Join a gripper to a collision sensor at 30 degrees, on a robot's hand. 1,500 a year, indoors.

Origin at the robot's flange centre, x forward, z up, in mm. The sensor is 50 in diameter and ends at x = 24, with two M5 threads at y = 0, z = ±17. The gripper's back face is centred at x = 43, y = -3, and its axis is turned 30 degrees about z, toward positive y. That face is 34 wide and 46 high. Four M4 screws come through the gripper toward you, on a pattern 24 wide by 16 high.

A cable holder sits on your top face, at z = 23, with two M3 screws at (30.5, -13.5) and (38.5, -14.5).

The gripper carries up to 90 N, 65 ahead of its back face. Keep the weight down, since it counts against the payload.

A solid wedge is the shortest link between two faces at 30 degrees. It is milled from a 6061 aluminium block, which is light and takes threads well, and anodised black. The outline and the holder's threads are cut from above, the holes for the M5 screws from the front in a second set-up, and the slanted face is tapped in a third, on an angle plate.

The block is 46 mm high, like the gripper's back. The two M5 screws go in from the front through deep counterbores that leave 4 mm under their heads, and the gripper then covers them. The load acts 75 mm ahead of the sensor's face: 90 × 0.075 = 6.8 N m. Sideways is worst: the block tilts over its edge at y = 16, and each screw is pulled with 6.8 ÷ (2 × 0.016) = 210 N.

The gripper's threads are 8 mm deep. On the long side the block continues in line with the gripper's flank for 10 mm before it tapers in. That keeps 3 mm of wall beside the M4 threads. The holder's threads are 7 mm deep.

The model, in FreeCAD:

```python
"""Angle adapter."""

import FreeCAD as App
import Part
from FreeCAD import Vector

PITCH = {2.5: 0.45, 3: 0.5, 4: 0.7, 5: 0.8, 6: 1, 8: 1.25, 12: 1, 16: 1.5, 24: 1.5}
TAP_DRILL = {2.5: 2.05, 3: 2.55, 4: 3.3, 5: 4.2, 6: 5, 8: 6.8}
CLEARANCE = {2.5: 2.9, 3: 3.4, 4: 4.5, 5: 5.5, 8: 9}
SENSOR_LENGTH = 24
TOOL_ANGLE = 30
GRIPPER_AT = (43, -3)
GRIPPER = {"width": 34, "holes": (24, 16)}
ADAPTER_HEIGHT, ADAPTER_SCREWS = 46, [(0, 17), (0, -17)]
ADAPTER_HEEL = 10  # its long side runs on with the gripper's, past the ends of the tapped holes
HOLDER = {"holes": (4, 4), "at": (34, -18), "turn": 83}

DOWN = Vector(0, 0, -1)


def ahead(x, y=0, z=0):
    turn = App.Rotation(Vector(0, 1, 0), Vector(0, 0, 1), Vector(1, 0, 0), "ZXY")
    return App.Placement(Vector(x, y, z), turn)


def pos(x, y, z=0):
    return App.Placement(Vector(x, y, z), App.Rotation())


def grid(at, across, along):
    return [at * pos(i * across / 2, j * along / 2) for i, j in ((1, 1), (-1, 1), (-1, -1), (1, -1))]


def tap_drill_depth(m, depth):
    return depth + 2 * PITCH[m]


def tapped(places, m, depth):
    core, bottom = TAP_DRILL[m] / 2, tap_drill_depth(m, depth)
    thread = Part.makeCylinder(m / 2, depth + 0.1, Vector(0, 0, 0.1), DOWN)
    drill = Part.makeCylinder(core, bottom, Vector(0, 0, 0), DOWN)
    tip = Part.makeCone(core, 0, 0.36 * core, Vector(0, 0, -bottom), DOWN)
    hole = thread.multiFuse([drill, tip]).removeSplitter()
    return [hole.transformed(place.toMatrix()) for place in places]


def drilled(places, d, depth, sunk):
    """sunk: a counterbore's diameter and depth."""
    drill = Part.makeCylinder(d / 2, depth + 0.6, Vector(0, 0, 0), DOWN)
    mouth = Part.makeCylinder(sunk[0] / 2, sunk[1] + 0.1, Vector(0, 0, 0.1), DOWN)
    hole = mouth.fuse(drill).removeSplitter()
    return [hole.transformed(place.toMatrix()) for place in places]


def strip_holes(at, holes):
    return [at * pos(holes[0], s * holes[1]) for s in (1, -1)]


GRIPPER_PLACE = App.Placement(Vector(*GRIPPER_AT, 0), App.Rotation(Vector(0, 0, 1), TOOL_ANGLE))
HOLDER_AT = App.Placement(Vector(*HOLDER["at"], ADAPTER_HEIGHT / 2), App.Rotation(Vector(0, 0, 1), HOLDER["turn"]))
ADAPTER_OUTLINE = [Vector(SENSOR_LENGTH, 16, 0), Vector(SENSOR_LENGTH, -20, 0)]
ADAPTER_OUTLINE += [GRIPPER_PLACE.multVec(Vector(x, s * GRIPPER["width"] / 2, 0)) for x, s in ((-ADAPTER_HEEL, -1), (0, -1), (0, 1))]
ADAPTER_FRONT = max(p.x for p in ADAPTER_OUTLINE)

sensor_screws = drilled([ahead(ADAPTER_FRONT, *p) for p in ADAPTER_SCREWS], CLEARANCE[5], ADAPTER_FRONT - SENSOR_LENGTH, sunk=(9.5, ADAPTER_FRONT - SENSOR_LENGTH - 4))
gripper_screws = tapped(grid(GRIPPER_PLACE * ahead(0), *GRIPPER["holes"]), 4, 8)
holder_screws = tapped(strip_holes(HOLDER_AT, HOLDER["holes"]), 3, 7)

outline = Part.makePolygon(ADAPTER_OUTLINE + ADAPTER_OUTLINE[:1])
outline.translate(Vector(0, 0, -ADAPTER_HEIGHT / 2))
adapter = Part.Face(outline).extrude(Vector(0, 0, ADAPTER_HEIGHT))
for hole in sensor_screws + gripper_screws + holder_screws:
    adapter = adapter.cut(hole)

result = adapter.removeSplitter()
Part.show(result)
```
